- This wheel sits on the long central shaft that drives a robot's tool axis, between two ball bearings.
- All positions in mm along the shaft, from the front face of the rear bearing.
- Shaft: 15 diameter, ground to k5, about 0.006 over, key 5 × 5 × 22 centred at 14.
- Bearings: 15 × 32 × 9, ending at 0 and starting at 28. Their inner rings, 20.4 across, turn with the shaft; their outer rings, from 27 across outward, and the seals in between, set back 0.2, don't, and mustn't be touched.
- Pinion: 48 teeth, module 1.5, 20°, thinned by 0.09, from 1 to 15, on an axis 87 away.
- Another wheel, 123 across, starts at 28 and turns at a different speed.
- Up to 12.3 N m both ways, 3,060 rpm, in grease.
- No tooth grinding in the shop; hardening takes up to 0.1 of the backlash between wheel and pinion, and the positions of their seats about 0.04.
- Quantity: 1,500 a year.

The gear fills the 28 mm between the bearings, so it also spaces them. Both end faces are only 23 across and touch the inner rings alone; they clear the seals by 0.2. At the front the hub, 32 across, stops 2 mm short of the next wheel, and just the 23 mm collar goes on to the bearing.

There are 116 - 48 = 68 teeth, 12 mm wide, from 2 to 14, inside the pinion's width. The rest of the length is hub, which the key needs. At the peak the key carries 12,300 / 7.5 = 1,640 N on 17 × 2 mm, or 48 MPa.

The bore is ground to 14.984, 0.016 under 15, and the gear is shrunk on. It grips the shaft by 0.016 + 0.006 = 0.022, so there is no play when the drive reverses.

The steel is 16MnCr5. The blank is turned, hobbed and case-hardened, and the teeth stay as they come from the furnace, thinned by 0.09 beforehand. With the pinion's 0.09 that makes 0.18 of backlash, of which at least 0.18 - 0.1 - 0.04 = 0.04 is left.

CAD program (CadQuery, mm):

```python
"""T gear, along z, which points forward. The front face of the rear bearing lies at z = 86."""

import math
import cadquery as cq

SHRINK = 0.016  # a gear goes on hot; its bore is so much under size
MODULE, TEETH, WIDTH, BACKLASH = 1.5, 68, 12, 0.09
REAR_WHEEL_AT = 88
SHAFT_D = 15
KEY_WIDTH, KEY_HEIGHT, KEY_DEPTH, KEY_PLAY = 5, 5, 3, 0.01
START, END = 86, 114
CHAMFER = 0.5


def polar(r, angle):
    return r * math.cos(math.radians(angle)), r * math.sin(math.radians(angle))


def evenly(count, start=0):
    return [start + 360 / count * i for i in range(count)]


def flank(r):
    """Half the angle that an involute tooth of 20 degrees fills at a radius."""
    base = MODULE * TEETH / 2 * math.cos(math.radians(20))
    involute = lambda a: math.tan(a) - a
    return math.degrees((math.pi / 2 - BACKLASH / MODULE) / TEETH + involute(math.radians(20)) - involute(math.acos(min(base / r, 1))))


def tooth_gaps(at):
    """The ring of gaps round a spur gear; a tooth points along +x."""
    pitch_r = MODULE * TEETH / 2
    root, tip = pitch_r - 1.25 * MODULE, pitch_r + MODULE + 0.2
    middle = (root + tip) / 2
    gaps = cq.Workplane("XY", origin=(0, 0, at)).circle(tip + 2)
    for i, a in enumerate(evenly(TEETH)):
        side = lambda r, way: polar(r, a + way * flank(r))
        gaps = gaps.lineTo(*side(root, -1)) if i else gaps.moveTo(*side(root, -1))
        gaps = (
            gaps.threePointArc(side(middle, -1), side(tip, -1))
            .lineTo(*side(tip, 1))
            .threePointArc(side(middle, 1), side(root, 1))
        )
    return gaps.close().extrude(WIDTH)


def keyway(d, start, end):
    """A hub's keyway, toward +x."""
    key_top = d / 2 - KEY_DEPTH + KEY_HEIGHT
    return cq.Workplane("XY", origin=(0, 0, start)).box(
        key_top + 0.3, KEY_WIDTH + KEY_PLAY, end - start, centered=(False, True, False)
    )


c = CHAMFER
bore_r = (SHAFT_D - SHRINK) / 2
hub_r, shoulder_r, tip_r = 23 / 2, 32 / 2, MODULE * (TEETH + 2) / 2
rim_end = REAR_WHEEL_AT + WIDTH
shoulder_end = 112

# The corners (radius, z), with a chamfer on each edge
half_section = [
    (bore_r + c, START),
    (hub_r - c, START),
    (hub_r, START + c),
    (hub_r, REAR_WHEEL_AT),
    (tip_r - c, REAR_WHEEL_AT),
    (tip_r, REAR_WHEEL_AT + c),
    (tip_r, rim_end - c),
    (tip_r - c, rim_end),
    (shoulder_r, rim_end),
    (shoulder_r, shoulder_end - c),
    (shoulder_r - c, shoulder_end),
    (hub_r, shoulder_end),
    (hub_r, END - c),
    (hub_r - c, END),
    (bore_r + c, END),
    (bore_r, END - c),
    (bore_r, START + c),
]

result = (
    cq.Workplane("XZ")
    .polyline(half_section)
    .close()
    .revolve(360, (0, 0, 0), (0, 1, 0))
    .cut(tooth_gaps(REAR_WHEEL_AT))
    .cut(keyway(SHAFT_D, START, END))
)
```
